This cover closes the top of a gym machine's weight tower and is the first thing people see across the room.

Datum: tower centre for x, floor for z.
- It goes over two uprights, each 100 wide and 80 deep, with outer faces at x = ±360 and tops at z = 1,390.
- Two belt pulleys, 88 across, turn inside it at x = 42 and 247, z = 1,385. Nothing may touch them.
- Cross plates between the uprights reach z = 1,402 and may stay in view below it.
- In the uprights' rear faces are M5 threaded inserts at x = ±335, z = 1,381. Their heads stand 0.6 proud.
- Nothing above z = 1,650.
- No load except knocks and daily wiping with disinfectant.
- The welded tower varies by a millimetre or so.
- 150 a year.

At 150 a year an injection mould this long would not pay, so I vacuum form the cap in ABS with a 2.5 mm wall. Forming asks for draft and soft corners: the sides lean in 3 degrees, the plan corners are 20 mm and the top edge is 12 mm.

The cap is 732 mm long and 90 mm deep at its lower edge. That leaves about 2 mm round the uprights at the ends and in front, for the error of the welded tower. At the back it lies on the insert heads, where two 6.5 mm holes give M5 screws some play.

The top is an arch of 1,400 mm radius with its crown at z = 1,472. Its inside clears the outer pulley by 17 mm. The lower edge follows the same arch, from z = 1,408 in the middle, just above the cross plates, down to 1,368 over the uprights. A small lip runs along the arched part.

The part in CadQuery (millimetres):

```python
"""Top cap."""

import cadquery as cq

SIDES = (1, -1)
ARCH_R, DRAFT, SKIN = 1400, 3, 2.5
CAP_L, CAP_D, CAP_CORNER, CAP_EDGE, CAP_CROWN, CAP_SEAM, CAP_BOTTOM = 732, 90, 20, 12, 1472, 1408, 1368  # it fits over the uprights, not flush with them
CAP_SCREW = (335, 1381)


def arch(crown):
    """All that lies under an arch across x."""
    return cq.Workplane("XZ", origin=(0, 0, crown - ARCH_R)).circle(ARCH_R).extrude(200, both=True)


CAP_ROOT = CAP_BOTTOM - 13


def cap_body(inset):
    outline = (
        cq.Sketch()
        .rect(CAP_L - 2 * inset + 1, CAP_D - 2 * inset + 1)
        .vertices()
        .fillet(CAP_CORNER - inset)
    )
    return (
        cq.Workplane("XY", origin=(0, 0, CAP_ROOT))
        .placeSketch(outline)
        .extrude(130, taper=DRAFT)
        .intersect(arch(CAP_CROWN - inset))
        .faces(">Z")
        .edges()
        .fillet(CAP_EDGE - inset)
    )


# the lip along the lower edge
lip = (
    cq.Workplane("XY", origin=(0, 0, CAP_BOTTOM))
    .rect(CAP_L, CAP_D)
    .extrude(CAP_SEAM + SKIN - CAP_BOTTOM)
    .edges("|Z")
    .fillet(CAP_CORNER)
    .intersect(arch(CAP_SEAM + SKIN))
)

below = cq.Workplane("XY", origin=(0, 0, CAP_BOTTOM)).rect(2 * CAP_L, 2 * CAP_D).extrude(-50)

screw_holes = (
    cq.Workplane("XZ", origin=(0, CAP_D / 2 + 1, CAP_SCREW[1]))
    .pushPoints([(s * CAP_SCREW[0], 0) for s in SIDES])
    .circle(6.5 / 2)
    .extrude(8)
)

cap = (
    lip.union(cap_body(0))
    .cut(cap_body(SKIN))
    .cut(arch(CAP_SEAM))
    .cut(below)
    .cut(screw_holes)
)

result = cap
```
